Please design the line and neutral blade of a 250 V mains plug. It carries 20 A from a spring contact to a crimp terminal. All lengths start at the floor of the plug's shroud, on the blade's centreline.

Forward of the floor the outlet wants a blade 2 mm thick, 5 mm wide and 15.5 mm long. Its tip has to enter between sprung lips and spread them.

Behind the floor the blade is pushed in from the rear through a plastic slot 5.92 x 2.04 mm and 4 mm deep. It must grip there on its edges, not its faces. From 4 mm back, a flat terminal tongue 6 mm wide and 6.6 mm long lies against it. A 2 mm rivet joins them 7.3 mm back, and the terminal's fold runs 3 mm from the centreline, where the blade's edge should bear to stop it turning.

We need 100,000 a year.

Everything lies in one 2 mm thickness, so the blade is stamped from brass strip in a progressive die and nickel-plated for the sliding contact.

The root widens by 0.5 mm a side over a 1 mm ramp, to 6 mm. That is 0.08 mm more than the slot, so only the edges press and the plated faces pass with 0.04 mm to spare. The pad behind is also 6 mm wide, which puts its edge on the terminal's fold.

The rivet hole is 2.1 mm and leaves 1.95 mm of brass on each side. The section there is 3.9 x 2 = 7.8 mm², or 2.6 A/mm² at the full current.

The tip narrows to 3.2 mm wide over 1.8 mm. Two 20° bevels, ground after stamping, thin it to 0.9 mm, so it spreads the lips gradually.

The model, in CadQuery:

```python
"""Blade. y = 0 is the shroud's mouth, 20 mm in front of its floor, and +y runs back to the terminal."""

from math import radians, tan
import cadquery as cq

BLADE_T = 2
BLADE_W = 5
BLADE_L = 15.5
TIP_IN, TIP_L, TIP_LAND, TIP_ANGLE = 0.9, 1.8, 0.9, 20
ROOT_STEP = 0.5
ROOT_RAMP = 1
PAD_L = 6.6
PAD_R = 1
RIVET_HOLE = 2.1
MOUTH_DEPTH = 20
SPIGOT_END = 24
RIVET_Y, PAD_END = SPIGOT_END + PAD_L / 2, SPIGOT_END + PAD_L


def blade_outline(width, length):
    """The corners of the blade, right half and then left."""
    tip, root = MOUTH_DEPTH - length, width / 2 + ROOT_STEP
    half = [(width / 2 - TIP_IN, tip), (width / 2, tip + TIP_L), (width / 2, MOUTH_DEPTH),
            (root, MOUTH_DEPTH + ROOT_RAMP), (root, PAD_END)]
    return half + [(-x, y) for x, y in half[::-1]]


width = BLADE_W
length = BLADE_L

tip, bevel = MOUTH_DEPTH - length, (BLADE_T - TIP_LAND) / 2 / tan(radians(TIP_ANGLE))

blade = (
    cq.Workplane("XY")
    .workplane(offset=-BLADE_T / 2)
    .polyline(blade_outline(width, length))
    .close()
    .moveTo(0, RIVET_Y)
    .circle(RIVET_HOLE / 2)
    .extrude(BLADE_T)
)
# pad corners and tip shoulders, then the tip corners
blade = blade.edges("|Z").edges(">Y or >>Y[1]").fillet(PAD_R)
blade = blade.edges("|Z").edges("<Y").fillet(PAD_R / 2)

tip_bevel = (
    cq.Workplane("YZ")
    .polyline([(tip, TIP_LAND / 2), (tip + bevel, BLADE_T / 2), (tip, BLADE_T / 2)])
    .close()
    .extrude(width, both=True)
)

result = blade.cut(tip_bevel).cut(tip_bevel.mirror("XY"))
```
